This part joins a landing leg to the underside of a drone's 2 mm frame plate. The leg is a drawn tube, 22 mm outside, that leans outward 22 degrees from vertical; take the point where its axis meets the plate as datum. The tube's end stands 12 mm down the axis. The plate has two 5.5 mm holes, 17 mm fore and aft of the datum, and a box's end plate stands 24.5 mm away in that direction. A hard landing pushes 316 N up the leg and bends it with about 23 N m in the plane of its lean. The leg must come out for repair with a hexagon key. It works outdoors; 480 a year.

The lean and the replaceable leg shape this part. I mill it from 6061 bar along the leg's axis and face its top at 22 degrees, so the leg's bore stays a plain straight one.

The head is 46 x 30 mm: 23 mm fore and aft clears the box by 1.5 mm. Two M5 threads, 11 mm deep, stand square to the sloping face. If the head pries over its edge, 16 mm from the screws along the slope, they share 23 / 0.016 = 1.4 kN.

The bore is 22.15 mm, so that the largest drawn tube still enters, and 36 mm long. It ends in a floor 12 mm under the datum, on which the tube bears, so landing loads don't rely on grip. A 12 mm rib on the outer side carries a 1.5 mm saw slit and one M4 pinch screw, 19.5 mm from the axis. The slit opens only the lower part of the bore and leaves the head whole.

The model, in build123d:

```python
"""Leg socket. z runs up the leg, from where its axis meets the plate; the pinch rib faces outward."""

import math
from build123d import *

CLEAR = {2.5: 2.9, 3: 3.4, 4: 4.5, 5: 5.5, 6: 6.6, 8: 8.4}  # clearance holes
LEAD_IN = 0.5
TUBE_PLAY = 0.15
SLIT_W = 1.5
LEG_D = 22
LEG_SPLAY = 22
SOCKET_SEAT = LEG_D + TUBE_PLAY
SOCKET_HEAD, SOCKET_NECK, SOCKET_END, SOCKET_FLOOR, SOCKET_D = (46, 30), 16, 48, 12, 28
SOCKET_SCREW_X, SOCKET_RIB_W, SOCKET_RIB, SOCKET_PINCH, SOCKET_THREAD = 17, 12, 24, (19.5, 41), 11
SOCKET_SAW_D, SOCKET_SAW_AT = 50, (33, 43)
HIGH = (Align.CENTER, Align.CENTER, Align.MAX)


def on_circle(sketch, diameter):
    """The vertices of a sketch at which a straight edge runs into the circle about its origin."""
    return [v for v in sketch.vertices() if abs(math.hypot(v.X, v.Y) - diameter / 2) < 1e-4 and min(abs(v.X), abs(v.Y)) > 1e-4]


def turned(*corners):
    """A solid of revolution about z through corners (radius, z)."""
    with BuildPart() as solid:
        with BuildSketch(Plane.XZ):
            Polygon(*corners, align=None)
        revolve(axis=Axis.Z)
    return solid.part


def holes(places, diameter):
    with BuildSketch() as circles:
        with Locations(*places):
            Circle(diameter / 2)
    return circles.sketch


SOCKET_TOP = Plane.XY.rotated((-LEG_SPLAY, 0, 0))  # the plate's underside, seen from the leg

with BuildPart() as socket:
    with BuildSketch(Plane.XY.offset(-SOCKET_NECK)) as head:
        RectangleRounded(*SOCKET_HEAD, 4)
        Rectangle(SOCKET_RIB_W, SOCKET_RIB, align=(Align.CENTER, Align.MIN))
        fillet([v for v in head.vertices() if math.isclose(abs(v.X), SOCKET_RIB_W / 2) and v.Y < SOCKET_RIB - 1], 8.5)
    extrude(amount=2 * SOCKET_NECK)
    split(bisect_by=SOCKET_TOP, keep=Keep.BOTTOM)
    with BuildSketch(Plane.XY.offset(-SOCKET_END)) as body:
        Circle(SOCKET_D / 2)
        Rectangle(SOCKET_RIB_W, SOCKET_RIB, align=(Align.CENTER, Align.MIN))
        fillet(on_circle(body, SOCKET_D), 4.5)
    extrude(amount=SOCKET_END - SOCKET_NECK)
    add(turned((0, -SOCKET_END), (SOCKET_SEAT / 2 + LEAD_IN, -SOCKET_END), (SOCKET_SEAT / 2, LEAD_IN - SOCKET_END), (SOCKET_SEAT / 2, -SOCKET_FLOOR), (0, -SOCKET_FLOOR)), mode=Mode.SUBTRACT)
    with BuildSketch(Plane.YZ):
        add(holes([(SOCKET_SAW_AT[0], -SOCKET_SAW_AT[1])], SOCKET_SAW_D))
    extrude(amount=SLIT_W / 2, both=True, mode=Mode.SUBTRACT)
    for way, diameter in ((1, CLEAR[4]), (-1, 4)):
        with BuildSketch(Plane.YZ):
            add(holes([(SOCKET_PINCH[0], -SOCKET_PINCH[1])], diameter))
        extrude(amount=way * SOCKET_D / 2, mode=Mode.SUBTRACT)
    with Locations(SOCKET_TOP), GridLocations(2 * SOCKET_SCREW_X, 0, 2, 1):
        Cylinder(5 / 2, SOCKET_THREAD, align=HIGH, mode=Mode.SUBTRACT)

result = socket.part
```
